In a crash the nose of a quadcopter hits first, and this part shields the left of its camera; 2,000 are needed a year. It mounts on a post 3.5 mm in diameter and 24.8 mm long between two decks; from the post's axis on the lower deck (x outward, y aft, z up), a side panel's outer face lies at x -0.5 from y 3 aft, with soft ball ends 4.2 mm across standing 0.8 mm out of it at y 7.1, z 21.8 and y 6.4, z 3.6. The camera's hood swings up and down inward of x -5.1, and of x -8 below z 3.2; it reaches y -10.6 when level and y -14.8 when tilted up by its full 30 degrees. A 1.5 mm hex key must reach through to a screw at y 4.5, z 12.

The guard has to absorb blows and fit without screws of its own, so I mould it in TPU as a sleeve with two wings. The bore is 3.25 mm at the top, which grips the post, and opens by half a degree a side toward the foot, so that it slides on and leaves its core pin.

The front wing runs beside the hood, 0.5 mm clear of it, to y -9.2. A chin 3.2 mm high at the bottom turns in to x -7.2, at least 0.8 mm clear of the hood, and reaches y -10.9. That is 0.3 mm ahead of the level hood, but at full tilt the hood stands 3.9 mm ahead of the chin and takes a head-on blow first.

The rear wing covers the front of the side panel, to y 10.4 at the foot. Its inner face steps outward to clear the lower ball's end by 0.1 mm, and its upper rear corner is cut away round the other ball. A 2.2 mm hole passes the key.

Four bevelled recesses thin the wings, to about 1 mm at the rear. They face outward, so a slide forms them, while the walls have 0.7 degrees of draft along the post.

The model, in FreeCAD:

```python
"""Left side guard. Slid over a nose standoff, between the bottom and top plates.
The standoff's axis meets the lower deck at (17.2, -18, 7.6), not at the origin."""

import FreeCAD as App
import Part
from FreeCAD import Vector
from math import cos, radians, tan

PLATE_T, CENTRE_T = 1.6, 1.8
ARM_T = 3
STANDOFF_L = 20
Z_BOTTOM = 6
Z_ARM = Z_BOTTOM + PLATE_T
Z_CENTRE = Z_ARM + ARM_T
Z_DECK = Z_CENTRE + CENTRE_T
Z_TOP = Z_DECK + STANDOFF_L
NOSE_POST = (17.2, -18)
DRAFT = 0.7
STANDOFF_D = 3.5
NOSE_STANDOFF_L = Z_TOP - Z_ARM
SIDE_X = 15.1
TILT_KEY_D = 2.2  # the key's way to the camera's side screws, through side guard and side plate
PIVOT = (-13.5, 19.6)
POST_BOSS_D, POST_GRIP = 5.5, 0.25
WING_FRONT = [(12.6, -18.6, 0.5), (12.6, -27.2, 0.5), (15.5, -27.2, 0.5), (15.7, -22, 1), (17.6, -20, 0.5), (15.6, -17.6, 0.5)]
WING_REAR = [(16.85, -17, 0.5), (19.5, -17, 0.5), (19.5, -9.4, 1), (18.9, -7.3, 0.5), (17.6, -7.3, 0.5), (17.6, -13.9, 0.3), (16.85, -14.3, 0.5)]
CHIN, CHIN_H = [(10, -27, 0.4), (10, -29, 0.4), (15.6, -27.8, 0.6), (19.4, -19.4, 0.3), (13.5, -19.6, 0.3), (13, -26.2, 0.5)], 3.2
WING_SIDE = [(-27.2, Z_ARM, 0), (-26.7, 26, 3), (-23.2, Z_TOP, 1), (-14.2, Z_TOP, 0), (-13.9, 27.4, 1.5), (-10.2, 24.8, 1.5), (-9.9, 18.3, 1.5),
             (-7.8, 16.1, 1.5), (-7.6, Z_ARM, 0)]
WING_POCKETS = [(18.75, [(-14.8, 24.8, 0.4), (-14.8, 17.4, 0.4), (-11.9, 19.3, 0.5), (-11.9, 22.9, 0.5)]),
                (18.85, [(-14.6, 14.3, 0.4), (-14.6, 10.5, 0.4), (-10.3, 10.5, 0.4), (-10.3, 14.5, 0.8), (-12, 16.2, 0.8)]),
                (14.8, [(-24.5, 20.8, 0.4), (-22.4, 20.8, 0.4), (-22.4, 28.3, 0.4), (-23.5, 28.3, 0.4), (-24.5, 26, 0.8)]),
                (14.8, [(-24.3, 12.1, 0.4), (-22.4, 12.1, 0.4), (-22.4, 16.3, 0.4), (-24.3, 16.3, 0.4)])]  # floor x, corners (y, z)
POCKET_BEVEL = 35


def rounded(corners, inset=0):
    """A polygon with a radius at each corner; inset moves the sides of a counter-clockwise one inwards."""
    points = [Vector(x, y, 0) for x, y, _ in corners]
    ways = [(points[(k + 1) % len(points)] - p).normalize() for k, p in enumerate(points)]
    bends = []
    for k, p in enumerate(points):
        back, on = ways[k - 1], ways[k]
        turn = back.cross(on).z
        half = back.getAngle(on) / 2
        radius = corners[k][2] - inset if turn > 0 else corners[k][2] + inset
        corner = p + (on - back) * (inset / turn)
        leg = radius * tan(half)
        middle = corner + (on - back).normalize() * (radius / cos(half) - radius)
        bends.append((corner - back * leg, middle, corner + on * leg, radius))
    edges = []
    for k, (start, middle, end, radius) in enumerate(bends):
        edges.append(Part.LineSegment(bends[k - 1][2], start).toShape())
        if radius > 1e-6:
            edges.append(Part.Arc(start, middle, end).toShape())
    return Part.Wire(edges)


def tapered(corners, height, taper):
    """A rounded polygon drawn up from z = 0, its sides leaning inwards by the taper."""
    top = rounded(corners, height * tan(radians(taper)))
    top.translate(Vector(0, 0, height))
    return Part.makeLoft([rounded(corners), top], True, True)


def on_side(shape, x):
    """Turns a shape's x, y, z to y, z, x and moves it out to x."""
    return shape.transformed(App.Placement(Vector(x, 0, 0), App.Rotation(Vector(1, 1, 1), 120)).toMatrix())


POST_BORE = STANDOFF_D - POST_GRIP


def side_guard_bore():
    return Part.makeCone(POST_BORE / 2 + NOSE_STANDOFF_L * tan(radians(0.5)), POST_BORE / 2, NOSE_STANDOFF_L, Vector(*NOSE_POST, Z_ARM))


def side_guard_recesses(depth):
    """Four bevelled recesses, and the key's hole in the floor of the first."""
    recesses = []
    for x, corners in WING_POCKETS:
        bevel = tapered(corners, 0.9, -POCKET_BEVEL)
        mouth = Part.Face(rounded(corners, -0.9 * tan(radians(POCKET_BEVEL)))).extrude(Vector(0, 0, depth))
        mouth.translate(Vector(0, 0, 0.9))
        recesses.append(on_side(bevel.fuse(mouth), x))
    key = Part.makeCylinder(TILT_KEY_D / 2, 3, Vector(SIDE_X + PLATE_T, *PIVOT), Vector(1, 0, 0))
    return recesses[0].multiFuse(recesses[1:] + [key])


floor = Vector(0, 0, Z_ARM)
front = tapered(WING_FRONT, NOSE_STANDOFF_L, DRAFT).translated(floor)
rear = tapered(WING_REAR, NOSE_STANDOFF_L, DRAFT).translated(floor)
boss = Part.makeCone(POST_BOSS_D / 2, POST_BOSS_D / 2 - NOSE_STANDOFF_L * tan(radians(DRAFT)), NOSE_STANDOFF_L, Vector(*NOSE_POST, Z_ARM))
guard = boss.multiFuse([front, rear]).removeSplitter()
side = Part.Face(rounded(WING_SIDE)).extrude(Vector(0, 0, 2 * NOSE_POST[0]))
guard = guard.common(on_side(side, 0))
guard = guard.fuse(tapered(CHIN, CHIN_H, DRAFT).translated(floor)).removeSplitter()
guard = guard.cut(side_guard_bore()).cut(side_guard_recesses(1))

result = guard.removeSplitter()
Part.show(result)
```
